Each cable of a 690 V, 63 A switch needs a fixed contact from its clamp to the rotor's blades. Datum: the rotor's axis and the pole's middle plane. On the ray 45° up and back, at radius 22.5, a sprung blade pair swings across it with 3 mm beads, 1.7 mm apart until they climb on. At the pair's other end, the beads' leading edges climb between 2.6 and 1.8 mm from that contact's centre line; ours must climb later. Housing ribs grip the contact at radius 28 to 30. An M6 screw at 3 N m presses it backward 1.5 mm forward and 49.4 up, along an axis rising 10° to the front. The cable lies behind, in a clamp 10 mm wide inside. There is 10.5 mm of room either side of the plane, 7.5 mm above height 42. The way up into the clamp is a slot in the housing, 8.2 mm wide and 2.5 mm thick, at height 42 to 44. 180,000 a year.

Low resistance asks for copper: 2.28 mm strip, trimmed and bent in a progressive die, bevelled by grinding, then silver plated. At 8 mm wide it carries 63 / 18.2 = 3.5 A/mm².

The tongue lies in the middle plane. Its side edges are bevelled on both faces, 3.2 mm wide at 15°, so the beads climb from about 1.9 to 0.8 mm from the centre line, after the other end. The price is a neck of 12.8 mm²: 63 / 12.8 = 4.9 A/mm² over a few millimetres. The bevels stop at radius 27, so the ribs grip full metal.

One bend turns the strip square to the plane, and a second raises a finger across the screw's axis. The screw's force, about 3 / (0.2 x 0.006) = 2,500 N, passes straight through the finger into the cable. Both bends have a 2 mm inside radius. A 2.4 mm notch beside the first lets it fold without tearing its neighbour.

The part in build123d (millimetres):

```python
"""Terminal contact. The origin is the rear end of the first bend's line, in the pole's middle plane, 27.4 mm behind the rotor's axis and 30.8 above it; X runs forward, rising 10°."""

from math import radians, tan
from build123d import *

DRAFT = 0.6
TERMINAL = Location((23.5, 53.3), 10)  # mouth of the screw hole, tilted so that a screwdriver clears the fuse cover
CONTACT_R, TONGUE_W, STRIP_T, BEND_R = 22.5, 8, 2.28, 2
LEADS, LEAD_R = {45: (2.2, 21), 135: (3.2, 15)}, (17, 27)  # width and angle of a tongue's bevels, which the beads climb one after the other; ground, not coined
HEAD_X = -8.3
SCREW_L = 14
FINGER_X, STRIP_Y = HEAD_X - SCREW_L, -9
CUT = Mode.SUBTRACT
SIDES = (1, -1)


def radial(angle, r, offset, *radius):
    """A corner at r along the ray at this angle, offset to its left."""
    return (*tuple(Vector(r, offset).rotate(Axis.Z, angle))[:2], *radius)


def outline(corners):
    """A face from corners (x, y) or (x, y, radius)."""
    with BuildSketch() as sketch:
        Polygon([c[:2] for c in corners], align=None)
        for x, y, radius in (c for c in corners if len(c) == 3):
            fillet(sketch.vertices().sort_by_distance((x, y, 0))[0], radius)
    return sketch.face()


def pad(shape, z0, z1, mode=Mode.ADD, taper=DRAFT):
    """A pad or pocket from z0 that narrows toward z1 by its draft."""
    face = outline(shape) if isinstance(shape, list) else shape
    solid = Solid.extrude(Pos(Z=z0) * face, (0, 0, z1 - z0))
    walls = [f for f in solid.faces() if abs(f.normal_at().Z) < 0.5]
    add(solid.draft(walls, Plane((0, 0, z0), z_dir=(0, 0, z1 - z0)), taper) if taper else solid, mode=mode)


def across(corners, x0, x1, mode=Mode.ADD):
    """A profile in (y, z), extruded from x0 to x1."""
    add(Solid.extrude(Plane.YZ.offset(x0) * outline(corners), (x1 - x0, 0, 0)), mode=mode)


TERMINAL_BEND = TERMINAL * Pos(-54, STRIP_Y - STRIP_T - BEND_R)
ROOT_W, FLAG_Z, FLAG_W, RELIEF = 8.5, STRIP_T / 2 + BEND_R, 10.4, 2.4
KNEE_X, FINGER_L = 54 + FINGER_X - STRIP_T - BEND_R, 11.8
FLAG = [(0, FLAG_W, 1.2), (0, FLAG_Z), (ROOT_W, FLAG_Z), (ROOT_W + RELIEF, FLAG_Z, 1.1)]


def terminal_flag(end):
    return FLAG + [(ROOT_W + RELIEF, -4, 1.2), (end, -4), (end, 4), (23, 4, 2), (16.5, FLAG_W, 2)]


def tongue(angle, bend):
    """The tongue's corners, from the far end of the bend round to its start."""
    w, tip = TONGUE_W / 2 * (1 if angle < 90 else -1), CONTACT_R - TONGUE_W / 2
    knees = (34.2, 30.2) if angle < 90 else (30.6, 34.6)
    corners = [radial(angle, knees[0], w, 1.2), radial(angle, tip, w, 3.5), radial(angle, tip, -w, 3.5), radial(angle, knees[1], -w, 1.2)]
    return [(ROOT_W, 0), *((*tuple((bend.inverse() * Pos(x, y)).position)[:2], r) for x, y, r in corners), (0, 0)]


def fixed_contact(angle, bend, flag):
    width, slope = LEADS[angle]
    flat, run = TONGUE_W / 2 - width, width + 0.5
    bevel = [(flat, STRIP_T / 2), (flat + run, STRIP_T / 2), (flat + run, STRIP_T / 2 - run * tan(radians(slope)))]
    with BuildPart() as contact:
        pad(tongue(angle, bend), -STRIP_T / 2, STRIP_T / 2, taper=0)
        revolve(contact.faces().sort_by(Axis.Y)[-1], Axis((0, 0, FLAG_Z), (1, 0, 0)), 90)
        with Locations(Rot(X=90)):
            pad(flag, -BEND_R, -BEND_R - STRIP_T, taper=0)
        with Locations([bend.inverse() * Rot(Z=angle) * Rot(X=a) for a in (0, 180)]):
            for s in SIDES:
                across([(s * y, z) for y, z in bevel], *LEAD_R, CUT)
    return contact.part


with BuildPart() as contact:
    add(fixed_contact(135, TERMINAL_BEND, terminal_flag(KNEE_X)))
    revolve(contact.faces().sort_by(Axis.X)[-1], Axis((KNEE_X, 2 * BEND_R + STRIP_T, 0), (0, 0, 1)), 90)
    extrude(contact.faces().sort_by(Axis.Y)[-1], FINGER_L)

result = contact.part
```
